One nurse pushes and steers a 130 kg robot through a clinic, and needs something to hold at the back of it. Design that piece.

It mounts on a flat sheet-metal hood backed by two square steel posts, 400 mm apart, 1,009 mm above the floor. Each post has a 9 mm hole on its middle line, reached with a key from inside; hood and post wall are together 4.5 mm thick there.

Loads: 300 N in any direction at the middle, as when the machine is pulled over a sill or someone leans on it. It must be comfortable for two gloved hands and may stand out at most 130 mm from the hood. It is wiped with disinfectant every day. Yearly need: 300.

A round bar bent to a wide U does the job in one piece. I take solid 6063-T6, 20 mm thick: it is good to grip, needs no paint, and its ends hold threads directly, where a tube would need inserts.

A 300 N pull at the middle of 400 mm gives at most 300 × 0.4 / 4 = 30 N m. The bar's section modulus is 785 mm³, so the stress is 38 MPa, low for this alloy.

The bar's middle line stands 100 mm off the hood. That leaves 90 mm for a gloved hand, and the outside ends at 110 mm.

The bends have a 45 mm radius on the middle line. This leaves 55 mm of straight leg at each end, so the M8 holes, threaded 20 mm deep, stay clear of the bent metal. The bends stretch the bar's outside by 10 / 45 = 22%, and 6063 in the T6 state cracks at about 10%. So the bar must be bent annealed, then solution-treated and aged to T6. Screws from inside the posts leave nothing on the outside to catch dirt.

The part in FreeCAD (millimetres):

```python
"""Handle. The origin lies on the hood's outside, midway between the posts and 1,009 above the floor; z is up, and the handle stands out toward -x."""

import math
import FreeCAD as App
import Part
from FreeCAD import Vector

PITCH = {2.5: 0.45, 3: 0.5, 4: 0.7, 5: 0.8, 6: 1, 8: 1.25, 10: 1.5, 12: 1.75, 20: 1.5}  # M20 is the fine thread of conduit fittings (EN 60423)
POINT = 0.3  # length of a 118 degree drill point, in diameters


def tapped(at, along, size, thread):
    """A tapped hole, drilled three pitches deeper than its thread."""
    d = round(size - PITCH[size], 2)
    depth = thread + 3 * PITCH[size]
    mouth = at - along * 0.5
    wall = Part.makeCylinder(size / 2, thread + 0.5, mouth, along)
    core = Part.makeCylinder(d / 2, depth + 0.5, mouth, along)
    point = Part.makeCone(d / 2, 0, POINT * d, at + along * depth, along)
    return wall.multiFuse([core, point]).removeSplitter()


FRAME_Y = 200
HANDLE_D, HANDLE_OUT, HANDLE_BEND = 20, 100, 45


def handle_holes():
    return [tapped(Vector(0, side * FRAME_Y, 0), Vector(-1, 0, 0), 8, 20) for side in (-1, 1)]


bend_x = -HANDLE_OUT + HANDLE_BEND
bend_y = FRAME_Y - HANDLE_BEND
mid = HANDLE_BEND * math.sqrt(0.5)

a = Vector(0, -FRAME_Y, 0)
b = Vector(bend_x, -FRAME_Y, 0)
c = Vector(-HANDLE_OUT, -bend_y, 0)
d = Vector(-HANDLE_OUT, bend_y, 0)
e = Vector(bend_x, FRAME_Y, 0)
f = Vector(0, FRAME_Y, 0)

path = Part.Wire([
    Part.LineSegment(a, b).toShape(),
    Part.Arc(b, Vector(bend_x - mid, -bend_y - mid, 0), c).toShape(),
    Part.LineSegment(c, d).toShape(),
    Part.Arc(d, Vector(bend_x - mid, bend_y + mid, 0), e).toShape(),
    Part.LineSegment(e, f).toShape(),
])
profile = Part.Wire([Part.makeCircle(HANDLE_D / 2, a, Vector(1, 0, 0))])

handle = path.makePipeShell([profile], True, False)
for hole in handle_holes():
    handle = handle.cut(hole)

result = handle
Part.show(result)
```
